Two uprights hold the rear of a plastic cover over the motors of a robot arm. Each stands on a 9 mm washer, from which an M4 stud sticks up 9 mm, and it also has to act as the nut that clamps the motor's mounting beneath that washer. The cover rests on its top end, 126 mm above the washer, and is held by an M4 screw that reaches 7 mm in. The side of the motor is 14 mm from the upright's axis. Someone leaning on the cover may press one down with 100 N. Indoors and dry; 1,200 a year.

Since it doubles as a nut, the upright has to be gripped by a spanner. Hexagon bar gives that along its whole length, with nothing to mill: it is sawn to 126 mm and tapped at both ends. Free-cutting steel, 11SMnPb30, makes the tapping quick on 1,200 pieces a year.

I choose 8 mm across flats. That covers the 9 mm washer almost fully, leaves 2 mm of wall round an M4 thread, and stays more than 9 mm off the motor.

Both threads are 10 mm deep. The stud takes 9 mm and the cover's screw 7, so neither reaches the bottom before it clamps. With both ends alike, it can't be fitted the wrong way up.

Leaning on the cover is no problem. At the threaded ends, 43 mm2 of steel carry 100 N at 2.3 MPa.

CAD program (CadQuery, mm):

```python
"""Long post."""

import math
import cadquery as cq

PITCH = {3: 0.5, 4: 0.7, 5: 0.8, 6: 1.0, 8: 1.25, 10: 1.5}  # ISO metric coarse

LONG_POST_L = 126
POST_AF = 8
POST_TAP = 10


def tap_drill_depth(d, depth):
    """Blind threads are drilled three pitches deeper."""
    return depth + 3 * PITCH[d]


def tapped(body, face, d, depth):
    return (
        body.faces(face)
        .workplane(origin=(0, 0, 0))
        .cboreHole(d - PITCH[d], d, depth, tap_drill_depth(d, depth))
    )


def hexagon(across_flats, height):
    across_corners = across_flats / math.cos(math.pi / 6)
    return cq.Workplane("XY").polygon(6, across_corners).extrude(height)


length = LONG_POST_L

bar = hexagon(POST_AF, length)
bar = tapped(bar, "<Z", 4, POST_TAP)
bar = tapped(bar, ">Z", 4, POST_TAP)

result = bar
```
